A 32.5 kg drone stands on two skids, and this leg joins its arm to a skid's end; in a hard landing it may take 320 N alone. The datum is the floor under the aircraft's centre, with x across and y lengthwise. At the top is a vertical socket of 20.1 mm bore at x = -163, y = 163 mm, open at 467 mm height and closed at 499, with an M4 cross bolt at 476, square to the arm, which runs at 45°. Below, the skid is a 20 mm tube at x = -270 and 17.5 mm height, ending at y = 204; a collar of 20.1 mm bore joins the two and is riveted to the leg from above at y = 217. At 342 mm height the tray's clamp enters the leg fore and aft with 4.5 mm pegs, 23.4° off level; at 453 mm a 22 mm high clamp grips it. A rubber foot will be moulded round its lower bend, from y = 233 on, and meets the floor at about y = 235. The need is 600 a year.

Both ends are 20 mm round and point in fixed directions, vertical above and level below. One bent tube reaches both without a joint: 6061-T6, 20 × 1.2 mm.

It drops straight from the socket to a knee at 396 mm. From there it leans 16° outward and 23° lengthwise to the heel, and turns back level toward the skid. Both bends have a 60 mm radius, three times the diameter, so one tool makes them. They stretch the outside by about 17%, and T6 cracks at roughly 10. So the tube is bent in the T4 temper and then aged to T6, before the foot is moulded on.

The foot stands about 130 mm sideways from the socket. With 320 N that gives 41 N m, and on a section modulus of 314 mm³ about 130 MPa. At the peg holes it is at most 160, against a yield of about 240.

The tube ends at y = 205, 1 mm short of the skid, so the collar sets the fit. Holes are 4.5 mm for the cross bolt and 5 mm for the pegs, both right through. The rivet's 3.3 mm hole goes through the upper wall only.

CAD program (FreeCAD, mm):

```python
"""Mirrored leg."""

import FreeCAD as App
import Part
from FreeCAD import Vector
from math import atan2, cos, degrees, radians, sin, tan

ARM_Z = 523
LEG_R = 231
CLEAR = {3: 3.4, 4: 4.5, 5: 5.5}
LEG_D = 20
LEG_WALL = 1.2
LEG_BEND_R = 60
LEG_XY = LEG_R * cos(radians(45))
LEG_TOP, KNEE_Z, SKID_X, HEEL_Y, SKID_Z, LEG_END_Y = ARM_Z - 24, 396, 270, 327, 17.5, 205
MOUNT_BOLT_Z = -47
COUPLING_Y = 175
COUPLING_RIVET_Z = 42
RIVET_HOLE_D = 3.3
RAIL_Z = 342
PEG_HOLE_D = 5
LEG_PATH = [Vector(LEG_XY, LEG_XY, LEG_TOP), Vector(LEG_XY, LEG_XY, KNEE_Z), Vector(SKID_X, HEEL_Y, SKID_Z), Vector(SKID_X, LEG_END_Y, SKID_Z)]
SHIN = (LEG_PATH[2] - LEG_PATH[1]).normalize()
RAIL_NODE = LEG_PATH[1] + SHIN * ((RAIL_Z - KNEE_Z) / SHIN.z)
RAIL_TWIST = degrees(atan2(SHIN.y, -SHIN.z))


def polar(r, angle, side=0):
    """The point at radius r on the ray at that angle, moved sideways from it."""
    c, s = cos(radians(angle)), sin(radians(angle))
    return (r * c - side * s, r * s + side * c)


def drill_through(shape, origin, way, d, length=1000):
    return shape.cut(Part.makeCylinder(d / 2, length, origin - way * (length / 2), way))


def tube_along(points, d, wall, bend_r):
    edges = []
    start = points[0]
    for before, corner, after in zip(points, points[1:], points[2:]):
        back = (before - corner).normalize()
        ahead = (after - corner).normalize()
        half = back.getAngle(ahead) / 2
        setback = bend_r / tan(half)
        bend_start = corner + back * setback
        bend_mid = corner + (back + ahead).normalize() * (bend_r / sin(half) - bend_r)
        bend_end = corner + ahead * setback
        edges.append(Part.LineSegment(start, bend_start).toShape())
        edges.append(Part.Arc(bend_start, bend_mid, bend_end).toShape())
        start = bend_end
    edges.append(Part.LineSegment(start, points[-1]).toShape())
    line = Part.Wire(edges)

    way = points[1] - points[0]
    outer = Part.Wire([Part.makeCircle(d / 2, points[0], way)])
    inner = Part.Wire([Part.makeCircle(d / 2 - wall, points[0], way)])
    return line.makePipeShell([outer], True, False).cut(line.makePipeShell([inner], True, False))


LEG_BOLT_AT, LEG_BOLT_WAY = Vector(LEG_XY, LEG_XY, ARM_Z + MOUNT_BOLT_Z), Vector(-1, 1, 0).normalize()
LEG_RIVET_AT = Vector(SKID_X, COUPLING_Y + COUPLING_RIVET_Z, SKID_Z + LEG_D / 2)
PEG_WAY = Vector(0, *polar(1, RAIL_TWIST))


def make_leg():
    leg = tube_along(LEG_PATH, LEG_D, LEG_WALL, LEG_BEND_R)
    leg = drill_through(leg, LEG_BOLT_AT, LEG_BOLT_WAY, CLEAR[4], 2 * LEG_D)
    leg = drill_through(leg, RAIL_NODE, PEG_WAY, PEG_HOLE_D, 2 * LEG_D)
    leg = drill_through(leg, LEG_RIVET_AT, Vector(0, 0, 1), RIVET_HOLE_D, LEG_D / 2)
    return leg


result = make_leg().mirror(Vector(0, 0, 0), Vector(1, 0, 0))
Part.show(result)
```
